- Stand of a bench tube rotator; it carries a tilting head between two sides. 3,000 a year.
- Datum: underside of its floor, front edge, mid-width; x back, z up.
- Head: 174 mm wide, plus 4 mm spacers each side. Tilt axis at x 133.5, z 111, on 8 mm sleeves with 22 mm flanges; 36 mm friction rings inside.
- One M5 lock stud a side, 52.5 mm from the axis: straight below it at 0°, straight ahead at 90°. Travel must stop there. Lock washers are 22 mm.
- Angle marks on the head, 78 to 84.5 mm from the axis, are read level with it, in front.
- Four 40 mm feet, M5 screws, at x 18 and 170, y ±76.
- Between the sides, keep below z 13; nothing ahead of x 0, where tubes pass.
- Load: 40 N head, 10 N m about the axis.
- Wiped with ethanol.

The two sides must stay parallel and take the pivots and locks, so one 2 mm DC01 blank is laser-cut and folded into a U, 182 mm inside, then powder-coated. There is no weld to pull the sides out of line.

Each cheek is 133 mm high and 115 mm long, with 35 mm top corners. Its nearest edge is 20.5 mm from the tilt axis, so the 18 mm radius friction ring bears fully on it. The arc slot is 6.5 mm wide for the 5 mm stud, and its ends are placed so that the stud meets them at exactly 0° and 90°. The 8.5 mm pivot hole clears the sleeve.

A 9 mm hole, 84 mm ahead of the axis, breaks through the front edge and makes the notch where the marks are read. The folds run the full 188 mm as 20 mm upstands, which stiffen the floor between the feet. Each front upstand has two spare 5.5 mm holes.

CAD program (CadQuery, mm):

```python
"""Cradle."""

from math import cos, degrees, radians, sin
import cadquery as cq

CRADLE_L, CRADLE_W, CRADLE_T, CRADLE_BEND = 188, 186, 2, 1
CHEEK_FRONT, CHEEK_REAR, CHEEK_H, CHEEK_R = 47, 162, 133, 35
TOE_H, TOE_R, THROAT_R = 20, 9, 16
TOE_HOLES, TOE_HOLE_D = [(8, 10), (28, 10)], 5.5
PIVOT_X, PIVOT_Z, PIVOT_HOLE = 133.5, 111, 8.5
LOCK_R, SLOT_W, STUD_D = 52.5, 6.5, 5
POINTER_R, POINTER_D = 84, 9
FOOT_PLACES = [(x, y) for x in (18, CRADLE_L - 18) for y in (-76, 76)]


def folded(length, width, height, radius):
    """Block with its two long bottom edges rounded, standing on the XY plane."""
    return (
        cq.Workplane("XY")
        .box(length, width, height, centered=(False, True, False))
        .edges("|X and <Z")
        .fillet(radius)
    )


def around_pivot(radius, angle):
    """Point on the cheek at a radius and an angle from the pivot."""
    return PIVOT_X + radius * cos(radians(angle)), PIVOT_Z + radius * sin(radians(angle))


inset = degrees((SLOT_W - STUD_D) / 2 / LOCK_R)  # the slot's ends stop the studs at 0 and 90 degrees
start, end = 180 + inset, 270 - inset
outer, inner = LOCK_R + SLOT_W / 2, LOCK_R - SLOT_W / 2

sheet = folded(CRADLE_L, CRADLE_W, CHEEK_H, CRADLE_BEND + CRADLE_T).cut(
    folded(CRADLE_L, CRADLE_W - 2 * CRADLE_T, CHEEK_H, CRADLE_BEND).translate((0, 0, CRADLE_T))
)

cheek = (
    cq.Workplane("XZ", origin=(0, CRADLE_W, 0))
    .moveTo(0, 0)
    .lineTo(CRADLE_L, 0)
    .lineTo(CRADLE_L, TOE_H - TOE_R)
    .tangentArcPoint((CRADLE_L - TOE_R, TOE_H), relative=False)
    .lineTo(CHEEK_REAR + THROAT_R, TOE_H)
    .tangentArcPoint((CHEEK_REAR, TOE_H + THROAT_R), relative=False)
    .lineTo(CHEEK_REAR, CHEEK_H - CHEEK_R)
    .tangentArcPoint((CHEEK_REAR - CHEEK_R, CHEEK_H), relative=False)
    .lineTo(CHEEK_FRONT + CHEEK_R, CHEEK_H)
    .tangentArcPoint((CHEEK_FRONT, CHEEK_H - CHEEK_R), relative=False)
    .lineTo(CHEEK_FRONT, TOE_H + THROAT_R)
    .tangentArcPoint((CHEEK_FRONT - THROAT_R, TOE_H), relative=False)
    .lineTo(TOE_R, TOE_H)
    .tangentArcPoint((0, TOE_H - TOE_R), relative=False)
    .close()
    .extrude(2 * CRADLE_W)
)

cheek_holes = (
    cq.Workplane("XZ", origin=(0, CRADLE_W, 0))
    .moveTo(PIVOT_X, PIVOT_Z).circle(PIVOT_HOLE / 2)
    .moveTo(PIVOT_X - POINTER_R, PIVOT_Z).circle(POINTER_D / 2)
    .pushPoints(TOE_HOLES).circle(TOE_HOLE_D / 2)
    .extrude(2 * CRADLE_W)
)

lock_slots = (
    cq.Workplane("XZ", origin=(0, CRADLE_W, 0))
    .moveTo(*around_pivot(outer, start))
    .threePointArc(around_pivot(outer, 225), around_pivot(outer, end))
    .tangentArcPoint(around_pivot(inner, end), relative=False)
    .threePointArc(around_pivot(inner, 225), around_pivot(inner, start))
    .tangentArcPoint(around_pivot(outer, start), relative=False)
    .close()
    .extrude(2 * CRADLE_W)
)

foot_holes = (
    cq.Workplane("XY", origin=(0, 0, -CRADLE_T))
    .pushPoints(FOOT_PLACES)
    .circle(5.5 / 2)
    .extrude(3 * CRADLE_T)
)

result = sheet.intersect(cheek).cut(cheek_holes).cut(lock_slots).cut(foot_holes)
```
